- In a 12 kV vacuum interrupter the arc gives off metal vapour, which must not coat the insulating ceramic. Two of these parts meet at the interrupter's middle plane, one facing up and one down. Datum: that plane.
- Ceramic: on each side an alumina tube, 80 mm outside, 68 bore, 72 long. The part also makes the vacuum-tight joint between the tubes, brazed in a furnace. Alumina shrinks less than metal as it cools.
- Contacts: discs 44 across. Open, their gap of 11 runs from 0.5 below the datum to 10.5 above.
- Below the lower disc are a bellows 44 across and a cap 50 across, which must pass through at assembly.
- Another metal screen begins 60 from the datum on each side.
- The open gap must hold a 75 kV impulse; this part is connected to neither contact.
- 7,200 are needed each year.

The part has to catch vapour and seal two ceramics, so I make it one flanged sleeve, deep-drawn from 1 mm oxygen-free copper, which suits vacuum and brazing.

The flange reaches out to 80, flush with the ceramic. Soft copper gives way as the joint cools. With two flanges back to back, the joint also has alumina on both outer sides, so neither side pulls harder.

The sleeve is 62 inside and 64 outside, 2 clear of the ceramic's bore. It is 42 long, which leaves 18 to the next screen. Its free end is turned in to an opening of 54. Less vapour gets out there than through the full 62, and the cap of 50 still passes.

The shield floats electrically, so a flashover could use it as a stepping stone. The shortest way is 5 from the bellows to the turned-in edge and 9 from the sleeve to the upper disc. Those 14 are more than the contact gap of 11.

CAD program (FreeCAD, mm):

```python
"""Vapour shield."""

from math import cos, radians, sin

import FreeCAD as App
import Part
from FreeCAD import Vector


def polar(centre, radius, angle):
    return centre + Vector(radius * cos(radians(angle)), 0, radius * sin(radians(angle)))


def bend(centre, radius, start, end):
    """An arc in the XZ plane."""
    return Part.Arc(*[polar(centre, radius, a) for a in (start, (start + end) / 2, end)]).toShape()


BOTTLE_R = 40
CERAMIC_BORE_R = 34
SCREEN_T = 1
SCREEN_LENGTHS = (13, 41)

t = SCREEN_T
r = 2 * t  # inside radius of the bends
length = SCREEN_LENGTHS[1]
lip_r = CERAMIC_BORE_R - 7
wall_r = CERAMIC_BORE_R - 3

# The sheet turns inwards at the top and outwards at the bottom
top = Vector(wall_r - r, 0, length - r)
bottom = Vector(wall_r + t + r, 0, t + r)

section = Part.Wire([
    Part.makeLine(Vector(lip_r, 0, length), polar(top, r, 90)),
    bend(top, r, 90, 0),
    Part.makeLine(polar(top, r, 0), polar(bottom, r + t, 180)),
    bend(bottom, r + t, 180, 270),
    Part.makeLine(polar(bottom, r + t, 270), Vector(BOTTLE_R, 0, 0)),
    Part.makeLine(Vector(BOTTLE_R, 0, 0), Vector(BOTTLE_R, 0, t)),
    Part.makeLine(Vector(BOTTLE_R, 0, t), polar(bottom, r, 270)),
    bend(bottom, r, 270, 180),
    Part.makeLine(polar(bottom, r, 180), polar(top, r + t, 0)),
    bend(top, r + t, 0, 90),
    Part.makeLine(polar(top, r + t, 90), Vector(lip_r, 0, length + t)),
    Part.makeLine(Vector(lip_r, 0, length + t), Vector(lip_r, 0, length)),
])

result = Part.Face(section).revolve(Vector(0, 0, 0), Vector(0, 0, 1), 360)
Part.show(result)
```
